An electrode rod on a spark machine is swung by hand and must stay at any angle. Design the piece that joins the rod to its fixed post and supplies the friction, with no adjustment as it wears.

Datum: the post's front face. The post has a conical seat, 8.4 mm at the mouth, 12° half angle, 7 mm deep, then a 4.2 mm hole. This opens into a chamber 6.8 mm across whose floor is 10 mm behind the face. A coil spring there, 6.5 mm outside and 4.3 mm inside, gives about 61 N at 9.5 mm length. It pushes rearward on a 6 mm washer held by an M2.5 × 8 screw.

The rod is 4 mm, threaded M4, at right angles to the post, with its axis 10.5 mm in front of the face. An insulating handle, 10 mm across, butts against the piece from behind. The electrode's weight gives 52 Nmm. Voltage reaches 37.5 kV, so outside shapes must be round. 600 a year.

Friction comes from a cone pulled into the seat. The spring follows any wear, so nothing needs setting. At friction 0.10 it holds 0.10 × 61 × 3.5 / sin 12° = 103 Nmm, twice the 52 Nmm of weight. The 12° angle is steeper than the friction angle, about 6° when greased, so the cone does not jam.

I turn it in one piece from free-cutting brass and nickel it. The collar, 9.5 mm across, stands 0.5 mm off the post, so the cone seats first and has room to wear in.

A 4 mm shank reaches 19.5 mm behind the post's face: 10 to the chamber floor and 9.5 of spring. Its end is drilled 10.5 mm deep for the M2.5 screw, which clamps the washer tight.

In front, a 7 mm neck carries an 11 mm ball, tapped M4 right through for the rod. A flat 4.3 mm behind the ball's centre gives the handle a square face to bear on. The rest of the ball stays round against corona. The collar's edges are rounded too, as square ones could leak charge at 37.5 kV: the front edge to 1 mm and the back one to 0.4 mm, which is all that the 0.44 mm ledge outside the cone has room for.

The part in CadQuery (millimetres):

```python
"""Electrode pivot. A washer, screwed tight on the shank's end, carries the spring that draws the cone into its seat: friction with nothing to adjust.

z = 0 is the back of the collar, 0.5 in front of the post's face, and +z points forward. The rod runs along x, with its handle toward -x."""

from math import radians, tan
import cadquery as cq

SMALL_SCREW = (2.5, 8, 4.5, 1.8)
POST_L = 28.5
PIVOT_BALL, PIVOT_COLLAR, PIVOT_COLLAR_L, PIVOT_NECK, PIVOT_REACH, PIVOT_GAP = 11, 9.5, 4, 7, 10, 0.5
CONE_D, CONE_L, CONE_ANGLE = 8.4, 7, 12  # the greased seat in the post: mouth, depth and half angle
SHANK_D = 4
SHANK_HOLE = 10.5
PIVOT_FLAT = 4.3
COLLAR_FRONT_R, COLLAR_BACK_R = 1, 0.4  # the collar's edges, round against corona
CHAMBER_L = 18.5
SPRING_L = 9.5
SHANK_L = POST_L + PIVOT_GAP - CHAMBER_L + SPRING_L
ROD_D = 4


def bore(d, depth):
    """A blind hole that runs from the origin toward +z and ends in a drill point."""
    return (
        cq.Workplane("XZ")
        .polyline([(0, 0), (d / 2, 0), (d / 2, depth), (0, depth + 0.18 * d)])
        .close()
        .revolve(360, (0, 0), (0, 1))
    )


def cone_r(depth):
    """Radius of the pivot's seat at a depth in the post."""
    return CONE_D / 2 - depth * tan(radians(CONE_ANGLE))


# shank, cone, collar and neck
pivot = (
    cq.Workplane("XZ")
    .polyline([
        (0, -SHANK_L),
        (SHANK_D / 2, -SHANK_L),
        (SHANK_D / 2, -CONE_L),
        (cone_r(CONE_L - PIVOT_GAP), -CONE_L),
        (cone_r(-PIVOT_GAP), 0),
        (PIVOT_COLLAR / 2, 0),
        (PIVOT_COLLAR / 2, PIVOT_COLLAR_L),
        (PIVOT_NECK / 2, PIVOT_COLLAR_L),
        (PIVOT_NECK / 2, PIVOT_REACH),
        (0, PIVOT_REACH),
    ])
    .close()
    .revolve(360, (0, 0), (0, 1))
)
# the collar's round edges; its rim is the widest circle until the ball is added
widest = cq.selectors.RadiusNthSelector(-1)
pivot = pivot.edges(widest).edges(">Z").fillet(COLLAR_FRONT_R)
pivot = pivot.edges(widest).edges("<Z").fillet(COLLAR_BACK_R)

# the ball
pivot = pivot.union(cq.Workplane("XY", origin=(0, 0, PIVOT_REACH)).sphere(PIVOT_BALL / 2))
pivot = pivot.cut(bore(SMALL_SCREW[0], SHANK_HOLE).translate((0, 0, -SHANK_L)))

# the ball's flat and the rod's hole
flat = cq.Workplane("YZ", origin=(-PIVOT_FLAT, 0, PIVOT_REACH))
pivot = pivot.cut(flat.circle(PIVOT_BALL / 2).extrude(-PIVOT_BALL))
pivot = pivot.cut(flat.circle(ROD_D / 2).extrude(PIVOT_BALL))

result = pivot
```
